Under a robot's shoulder plate hangs a housing for its turning neck and the servo that drives it. Take the neck's axis at the plate's underside as datum.

- Two 20 x 32 x 7 ball bearings are stacked directly below the plate.
- Screws of 2.9 mm come down through the plate, 37 either side at 20 behind and 18 ahead, and 27 either side on the axis line.
- The servo's output points down, 48 behind the axis. Its case is 40 x 20, with the output 10 from one end, and passes up behind the plate, which ends 30 behind. Its lugs seat 11 below the datum, on holes 48 x 10 apart.
- A gear on the neck, its top 25.5 below, carries a lug on a 17 mm radius, 40 degrees wide, 7 high, facing front. The neck must stop at 85 degrees each way.

The head can be pushed with 17 N, 150 above the bearings' middle. The servo stalls at 0.9 N m. 1,500 a year.

The gears mesh well only if servo and neck keep their 48 mm spacing, so one piece holds both. I mould it in acetal, which is tough and keeps its size. A moulded bearing seat would be tapered, so it is moulded with stock and then bored straight to 31.96 mm, a light press for the 32 mm rings. A lip of 28 mm bore below carries the head's weight.

The push on the head is worst for the seat: 17 x 150 / 7 = 364 N on each bearing, or 364 / (32 x 7) = 1.6 MPa, which acetal bears easily.

A 2.5 mm plate spreads from the bearing tube to the screws and the servo's window. Four bosses reach down to the lugs, and two ribs stiffen the plate between neck and servo. Under the tube stands a curved wall of 360 - 40 - 2 x 85 = 150 degrees, facing back. The gear's lug meets its ends at 85 degrees. At servo stall that is 0.9 / 0.017 = 53 N.

The part in build123d (millimetres):

```python
"""Neck housing. Holds the two neck bearings under the shoulder plate, and the pan servo behind them."""

import math
from build123d import *

Y = Vector(0, 1, 0)
Z = Vector(0, 0, 1)
SIDES = (1, -1)  # left, right
VALLEY = -1
WALL = 2.5
RIB_DRAFT = 0.6
CORNER_R = WALL / 2
BOSS_D = 6.0
PILOT_D = 2.3
NECK_BEARING = (20, 32, 7)  # two 6804
NECK_SEAT_D, NECK_SEATS = NECK_BEARING[1] - 0.04, 2 * NECK_BEARING[2]
PAN_STOP, STOP_R, STOP_LUG, STOP_HEIGHT = 85, 17, 40, 7  # degrees each way; radius; degrees that the gear's lug spans
MODULE = 1.5
TEETH = 32
PINION_Y, PAN_SERVO_FACE = MODULE * TEETH, -21.5
COLLAR_SCREW_X = 27
HOUSING_SCREWS = [(37, 20), (-37, 20), (37, -18), (-37, -18)]
SERVO, SERVO_AXIS, SERVO_LUG, SERVO_HOLES = (40, 20, 38), 10, (8, 2.5), (48, 10)  # standard servo: case, output from its end, lugs under the face
SERVO_PLAY, SERVO_NOTCH = (1.2, 0.8), (3.5, 3.6)  # its window is so much larger, and has a notch, so deep and wide, for the lead
SERVO_LUGS = [(SERVO[0] / 2 - SERVO_AXIS + i * SERVO_HOLES[0] / 2, j * SERVO_HOLES[1] / 2) for i in SIDES for j in SIDES]


def tan(degrees):
    return math.tan(math.radians(degrees))


def peg(at, way, d, length, draft=0.0):
    """A round post or hole, d across where it starts, that widens along its way by the draft."""
    plane = Plane(origin=at, z_dir=way)
    if not draft:
        return Solid.make_cylinder(d / 2, length, plane)
    return Solid.make_cone(d / 2, d / 2 + length * tan(draft), length, plane)


def slab(at, way, across, size, length, draft=0.0):
    """The same with a rectangular section; its first size lies across."""
    (w, h), grow = size, length * tan(draft)
    plane = Plane(origin=at, x_dir=across, z_dir=Vector(across).cross(Vector(way)))
    plane = Plane(origin=plane.from_local_coords((-w / 2, 0, -h / 2)), x_dir=plane.x_dir, z_dir=plane.z_dir)
    return Solid.make_wedge(w, length, h, -grow, -grow, w + grow, h + grow, plane)


def creases(form, kind, where):
    """The valleys or the ridges in which two faces of a form meet, as far as their middles lie there."""
    sides = {}
    for face in form.faces():
        for edge in face.edges():
            if edge.length > 0.01 and where(edge @ 0.5):
                sides.setdefault(edge, []).append((face.normal_at(edge @ 0.5), edge % 0.5))
    pairs = [(edge, *pair) for edge, pair in sides.items() if len(pair) == 2]
    return [edge for edge, (one, along), (other, _) in pairs if kind * one.cross(other).dot(along) > 0.05]


def boss(at, way, d=BOSS_D, length=100):
    return peg(at, way, d, length, RIB_DRAFT)


def on_circle(pcd, angles):
    return [(pcd / 2 * math.cos(math.radians(a)), pcd / 2 * math.sin(math.radians(a))) for a in angles]


def pan_stop(z, height, facing, span):
    """An arc of wall. The gear's meets the housing's when a hand twists the head past its range, and so saves the leads."""
    with BuildPart() as stop:
        with BuildSketch(Plane.XY.offset(z)):
            Circle(STOP_R + WALL / 2 + 0.1)
            Circle(STOP_R - WALL / 2 - 0.1, mode=Mode.SUBTRACT)
            Polygon((0, 0), *on_circle(4 * STOP_R, (facing - span / 2, facing, facing + span / 2)), align=None, mode=Mode.INTERSECT)
        extrude(amount=height, taper=RIB_DRAFT)
    return stop.part


def servo_window():
    """About the output's axis: the case passes through it, and the lead through the notch in its end."""
    (length, width, _), (deep, wide) = SERVO, SERVO_NOTCH
    with BuildSketch() as window:
        with Locations((length / 2 - SERVO_AXIS, 0)):
            Rectangle(length + SERVO_PLAY[0], width + SERVO_PLAY[1])
        with Locations((-SERVO_AXIS - SERVO_PLAY[0] / 2, 0)):
            SlotOverall(2 * deep, wide)
    return window.sketch


seat = NECK_SEAT_D
seat_draft = 0.0

screws = HOUSING_SCREWS + [(hand * COLLAR_SCREW_X, 0) for hand in SIDES]
lugs, lug_z = [(x, PINION_Y + y) for x, y in SERVO_LUGS], PAN_SERVO_FACE + sum(SERVO_LUG)
with BuildPart() as housing:
    with BuildSketch():
        with Locations((0, 1)):
            RectangleRounded(86, 50, 6)
        with Locations((SERVO[0] / 2 - SERVO_AXIS, PINION_Y - 5)):
            RectangleRounded(60, 42, 5)
        with Locations((0, PINION_Y)):
            add(servo_window(), mode=Mode.SUBTRACT)
    extrude(amount=-WALL)
    add(peg((0, 0, -NECK_SEATS - WALL), Z, NECK_BEARING[1] + 2 * WALL, NECK_SEATS + 1, 1))
    fillet(creases(housing.part, VALLEY, lambda at: math.hypot(at.X, at.Y) < COLLAR_SCREW_X), CORNER_R)
    add(pan_stop(-NECK_SEATS - WALL, -STOP_HEIGHT, 90, 360 - STOP_LUG - 2 * PAN_STOP))
    fillet(creases(housing.part, VALLEY, lambda at: math.hypot(at.X, at.Y) < STOP_R - 1), CORNER_R)
    add([boss((x, y, -10), Z, BOSS_D, 9) for x, y in screws] + [boss((x, y, lug_z), Z, BOSS_D, -lug_z - 1) for x, y in lugs])
    add([slab((x, 30, -8), Z, Y, (26, 1.5), 7, 1) for x in (-14, 34)])
    add([peg((0, 0, 0), -Z, seat, NECK_SEATS, -seat_draft), peg((0, 0, 0), -Z, NECK_BEARING[1] - 4, NECK_SEATS + WALL)], mode=Mode.SUBTRACT)
    add([peg((x, y, 1), -Z, PILOT_D + 0.1, 14, -RIB_DRAFT) for x, y in screws + lugs], mode=Mode.SUBTRACT)

result = housing.part
```
